Above the wire feeder two flexible conduits arrive from the reels, one working and one spare. Each ends in a holder whose direction must be adjustable. Design the piece that carries both holders on top of the feeder.

The datum is the midpoint between two M8 threads, 28 mm apart on a level line, in the flat face of the feeder's plate; that plate ends 14 mm above them. Each holder is a block 42 mm long and 22 mm high, with two M5 screws 30 mm apart on its middle line. It seats flush with the opposite face of the feeder's plate, 10 mm from the face with the threads. The first holder's inner screw belongs 133 mm up and 1 mm back, with its other screw pointing back. The second's belongs 102 mm up and 6 mm forward, with its other screw pointing forward. From near level, each holder must swing its outer screw down by at least 50 degrees about the inner one, then be locked.

Count on 50 N of side pull from each conduit, 42 mm above its holder's screws. Some weld spatter and rain. Twelve per year.

Both holders lie in one plane with the feeder, so a flat plate carries them, laser-cut from 6 mm S235 and zinc-plated.

Each holder turns on its inner screw in a 5.5 mm hole. The outer screw runs in an arc slot, 6 mm wide on a 30 mm radius, and locks the holder anywhere in 56 degrees. The lock needs no extra parts, but each of the four screws takes a 10 mm spacer, which fills the gap between the plate and the holder. The two pivot holes are drilled, since they guide the movement; the slots come off the laser.

The foot is 52 mm wide round the two 9 mm bolt holes. Higher up the plate widens to 90 mm to take both slots, which open to opposite sides to keep the holders apart. With the lower holder near level, the upper one meets it after 52 degrees; with the lower one swung right down, after 50.7. That is 4 to 5 short of its slot's end but still past the 50 that are needed.

The conduits pull sideways 161 and 130 mm above the feeder plate's top. That is 50 × 161 + 50 × 130 = 14,550 N mm on a 52 × 6 mm section: 14,550 / 312 = 47 MPa. At the bolt holes, 14 mm lower, only 34 mm of width is left and it is 15,950 / 204 = 78 MPa, a third of the steel's yield.

CAD program (CadQuery, mm):

```python
"""Conduit plate.

x runs forward and y up; the datum between the two M8 threads lies at (0, 368, 0). The face at z = 0 lies on the feeder's plate, and the holders stand off that same face.
"""

import math
import cadquery as cq

INLET_SCREWS = 15
MAST_BOLTS = ((-14, 368), (14, 368))
CONDUIT_PLATE_T = 6
CONDUIT_PIVOTS, CONDUIT_LEANS, CONDUIT_SWING = ((-1, 501), (6, 470)), (9, -4), 56  # each holder turns on its inner screw, and is clamped by the outer one in an arc slot
SIDES = (1, -1)
OUTLINE = (  # x, y, corner radius
    (-25, 357, 8),
    (27, 357, 8),
    (27, 410, 20),
    (48, 452, 20),
    (48, 520, 13),
    (-42, 520, 10),
    (-42, 470, 20),
    (-25, 425, 20),
)


def polar(r, angle):
    return r * math.cos(math.radians(angle)), r * math.sin(math.radians(angle))


def arc_slot(pivot, r, width, start, end):
    """A cutter for a round-ended slot along an arc about the pivot."""
    inner, outer, middle = r - width / 2, r + width / 2, (start + end) / 2
    return (
        cq.Workplane("XY", origin=(*pivot, 0))
        .moveTo(*polar(inner, start))
        .threePointArc(polar(inner, middle), polar(inner, end))
        .tangentArcPoint(polar(outer, end), relative=False)
        .threePointArc(polar(outer, middle), polar(outer, start))
        .tangentArcPoint(polar(inner, start), relative=False)
        .close()
        .extrude(CONDUIT_PLATE_T)
    )


plate = cq.Workplane("XY").polyline([(x, y) for x, y, _ in OUTLINE]).close().extrude(CONDUIT_PLATE_T)
for x, y, radius in OUTLINE:
    corner = cq.selectors.NearestToPointSelector((x, y, CONDUIT_PLATE_T / 2))
    plate = plate.edges("|Z").edges(corner).fillet(radius)

bolt_holes = cq.Workplane("XY").pushPoints(MAST_BOLTS).circle(9 / 2).extrude(CONDUIT_PLATE_T)
pivot_holes = cq.Workplane("XY").pushPoints(CONDUIT_PIVOTS).circle(5.5 / 2).extrude(CONDUIT_PLATE_T)
plate = plate.cut(bolt_holes).cut(pivot_holes)

for pivot, lean, s in zip(CONDUIT_PIVOTS, CONDUIT_LEANS, SIDES):
    start = lean + 90 + 90 * s
    plate = plate.cut(arc_slot(pivot, 2 * INLET_SCREWS, 6, start, start + s * CONDUIT_SWING))

result = plate
```
